In a waterjet cutting head, a 420 MPa tube presses its cone into a seat in the side of the hard valve body. We want the gland's thread in a separate part round that body, so that the body itself stays round and unthreaded there.

The body's neck is 24.96 mm in diameter and rises 42 mm from a shoulder, which is the datum. The tube enters square to the neck at height 12. The gland is 9/16-18 UNF; its thread lies from 16 to 28 mm off the neck's axis when tight.

Water pushes the tube out with 3.4 kN (420 MPa on 3.2 mm), and the gland must be tightened well beyond that. The part touches no pressurised water, only spray and the odd leak. It slips on from above before the head is closed. 300 a year.

This part works as a yoke. The gland pushes the tube into the neck, and the ring's far side pulls back against the neck. It holds no water pressure.

The bore is 25 mm and slides over the neck. The wall is 4.5 mm and the ring is 24 mm high, so the two flanks offer 2 × 4.5 × 24 = 216 mm². The water's 3.4 kN gives 16 MPa there, and a gland tightened to 10 kN gives 46 MPa, before bending. The height also puts the port midway, at 12, so the pull does not tip the ring.

On the port side the ring grows into a square block that reaches 25 mm from the axis. The gland engages about 9 mm of thread there, with nearly 10 mm of metal on either side and 5 mm above and below. Those two strips, 12.5 mm deep, carry the worst stress, as the gland bends the block outward between the flanks. At 10 kN each side takes 5 kN on a lever of about 10 mm, or 50 N m; over 2 × 4.86 × 12.5² / 6 = 253 mm³ that is about 200 MPa, if the flanks do not help to hold the block straight. The back is round and follows the neck.

Stainless 316 suits the wet. Annealed, it yields at about 205 MPa, which leaves no margin over the bending, so the block must be cold-worked 316 with a yield of at least 350 MPa. It needs no heat treatment. The shape is milled from a block, bored and tapped.

The model, in build123d:

```python
"""Inlet ring. The neck's shoulder lies at z = -15; the port faces -Y at z = -3, which is 12 above it."""

import math
from build123d import *

PITCH = {3: 0.5, 4: 0.7, 5: 0.8, 6: 1, 8: 1.25, 10: 1.5, 12: 1.75, 16: 2}
DRILL_POINT = 0.3  # of the diameter
CUT = Mode.SUBTRACT
SIDE = Plane.XZ.location  # faces -Y; its own axes are X and Z
HERE = Location()


def up(z):
    return Pos(0, 0, z)


def rounding(a, b, c, radius):
    """Start, middle and end of the arc in the corner b."""
    u, v = (a - b).normalized(), (c - b).normalized()
    half = math.acos(max(-1, min(1, u.dot(v)))) / 2
    leg = radius / math.tan(half)
    return [b + u * leg, b + (u + v).normalized() * (radius / math.sin(half) - radius), b + v * leg]


def outline(points):
    """A closed outline through (u, v) or (u, v, corner radius)."""
    at = [Vector(*p[:2]) for p in points]
    turns = [rounding(at[k - 1], at[k], at[(k + 1) % len(at)], p[2]) if p[2:] and p[2] else [at[k]] for k, p in enumerate(points)]
    edges = []
    for this, following in zip(turns, turns[1:] + turns[:1]):
        if len(this) == 3:
            edges.append(Edge.make_three_point_arc(*this))
        if (following[0] - this[-1]).length > 1e-6:
            edges.append(Edge.make_line(this[-1], following[0]))
    return Wire(edges)


def prism(points, z0, z1, at=HERE, mode=Mode.ADD):
    extrude(at * up(z0) * Face(outline(points)), amount=z1 - z0, dir=Plane(at).z_dir, mode=mode)


def section(profile):
    return SIDE * Face(outline([(p[0] / 2, *p[1:]) for p in profile]))


def disc(diameter, z0, z1, at=HERE, mode=Mode.ADD):
    with Locations(at * up((z0 + z1) / 2)):
        Cylinder(diameter / 2, abs(z1 - z0), mode=mode)


HOLE_TABLE = []  # every hole of the pieces built so far, as on a drawing


def drilled(mouths, shape, own, **sizes):
    mouths = [own.inverse() * m for m in mouths]
    tool = Solid.revolve(section([(d, -z) for d, z in shape]), 360, Axis.Z)
    add([m * tool for m in mouths], mode=CUT)
    HOLE_TABLE.extend({"at": tuple(m.position), "along": tuple(-Plane(m).z_dir), **sizes} for m in mouths)


def thread_holes(mouths, d, thread, depth, own=HERE, pitch=None):
    pitch = pitch or PITCH[d]
    core = round(d - pitch + 0.01, 1)
    drilled(mouths, [(0, 0), (d, 0), (d, thread), (core, thread), (core, depth), (0, depth + DRILL_POINT * core)], own,
            d=core, depth=depth, tap=d, tap_depth=thread, pitch=pitch)


GLAND_THREAD, PORT_DEPTH = (14.29, 1.411), 14
INLET_Z = -3
VALVE_NECK = 25
INLET_RING_PLAN, INLET_RING_SPAN, INLET_TIP = [(17, 17, 17), (-17, 17, 17), (-17, -25, 2), (17, -25, 2)], (-15, 9), 11
HEAD_PORT = Pos(0, -INLET_TIP, INLET_Z) * SIDE

with BuildPart() as ring:
    prism(INLET_RING_PLAN, *INLET_RING_SPAN)
    disc(VALVE_NECK, *INLET_RING_SPAN, mode=CUT)
    thread_holes([HEAD_PORT * up(PORT_DEPTH)], GLAND_THREAD[0], 19, 22, pitch=GLAND_THREAD[1])

result = ring.part
```
